This gear takes the drive from the lift motor's worm to the next gear in a toy robot's lift. It turns on a fixed 2 mm steel pin. Take the worm's axis as zero along the pin.

The worm is acetal, single-start, module 0.5, with a 6 mm pitch diameter. It crosses at right angles, 12 mm from the pin, and the reduction here is 36:1. The next gear is acetal too: 42 teeth, module 0.6, profile shift −0.3, on a parallel axis 15.6 mm away. Its teeth run from 8.6 to 11.8 mm and measure 26 mm over the tips. The gearbox leaves room from −1.8 to 12.1 mm. The reduction to that gear is 4.2:1.

When the lift's clutch slips, this gear passes 0.032 N m. It runs greased at up to about 420 rpm, for short spells. We need 50,000 a year.

Both partners are acetal, so I mould this gear in PA6, which runs better against acetal than acetal does against itself.

The worm side has 36 teeth on a 3 mm face, centred on the worm. They are straight, so the gear draws from a plain mould; the worm's lead angle is only 4.8°. The output side is a 10-tooth pinion of module 0.6 with a +0.3 shift, from 7.8 to 11.8 mm, which covers its partner's whole face. At 0.032 N m it carries 11 N, or about 11 / (3.2 × 0.6 × 0.3) = 19 MPa at the root.

An 8.8 mm hub joins the two. It has to stop at 7.8 mm, because the next gear's tips pass over it from 8.6 mm. The bore is 2.15 mm, true for 2.8 mm in the middle and drafted towards both ends, so the long core pins release.

The part in FreeCAD (millimetres):

```python
"""Worm wheel."""

import FreeCAD as App
import Part
from FreeCAD import Vector
import math

PIN_DRAFT = 0.6
LAND = 2.8
BACKLASH, SHIFT = 0.2, 0.3  # in modules
GEAR_BORE = 2.15
SECOND_M = 0.6
WHEEL_PINION_Z = 10
WORM_M = 0.5
WORM_WHEEL_Z = 36
GEAR_END = 11.8


def polar(radius, angle, z):
    return Vector(radius * math.cos(math.radians(angle)), radius * math.sin(math.radians(angle)), z)


def cone(d, start, end, angle=PIN_DRAFT):
    foot, way, length = Vector(0, 0, start), Vector(0, 0, end - start), abs(end - start)
    if not angle:
        return Part.makeCylinder(d / 2, length, foot, way)
    return Part.makeCone(d / 2, d / 2 - length * math.tan(math.radians(angle)), length, foot, way)


def bores(d, start, end):
    """Long holes: true over a land in the middle, with draft from there to both ends."""
    middle, half = (start + end) / 2, math.copysign(LAND / 2, end - start)
    return [
        cone(d, middle - half, middle + half, 0),
        cone(d, middle - half, start, -PIN_DRAFT),
        cone(d, middle + half, end, -PIN_DRAFT),
    ]


def teeth(module, count, z, shift=0.0):
    """An involute gear's outline, 20 degrees, with a tooth on +x."""
    pitch = module * count / 2
    base = pitch * math.cos(math.radians(20))
    tip, root = pitch + module * (0.95 + shift), pitch - module * (1.25 - shift)

    def involute(r):
        a = math.acos(min(base / r, 1))
        return math.tan(a) - a

    def half(r):
        thickness = module * (math.pi / 2 + 2 * shift * math.tan(math.radians(20)) - BACKLASH / 2)
        return math.degrees(thickness / (2 * pitch) + involute(pitch) - involute(r))

    foot = base if base > root + 0.05 else root
    middle = (foot + tip) / 2
    edges = []
    for k in range(count):
        mid = 360 * k / count
        rise = [polar(r, mid - half(r), z) for r in (foot, middle, tip)]
        fall = [polar(r, mid + half(r), z) for r in (tip, middle, foot)]
        root_start = polar(root, mid + half(foot), z)
        root_end = polar(root, mid + 360 / count - half(foot), z)
        if foot > root:
            edges.append(Part.LineSegment(polar(root, mid - half(foot), z), rise[0]).toShape())
        edges.append(Part.Arc(*rise).toShape())
        edges.append(Part.LineSegment(rise[-1], fall[0]).toShape())
        edges.append(Part.Arc(*fall).toShape())
        if foot > root:
            edges.append(Part.LineSegment(fall[-1], root_start).toShape())
        edges.append(Part.LineSegment(root_start, root_end).toShape())
    return Part.Face(Part.Wire(edges))


def gear(module, count, z0, z1, shift=0.0):
    return teeth(module, count, z0, shift).extrude(Vector(0, 0, z1 - z0))


wheel = gear(WORM_M, WORM_WHEEL_Z, -1.5, 1.5)
wheel = wheel.fuse(cone(8.8, 7.8, 1.5, -PIN_DRAFT))
wheel = wheel.fuse(gear(SECOND_M, WHEEL_PINION_Z, 7.8, GEAR_END, SHIFT)).removeSplitter()
for bore in bores(GEAR_BORE, -1.5, GEAR_END):
    wheel = wheel.cut(bore)

result = wheel.removeSplitter()
Part.show(result)
```
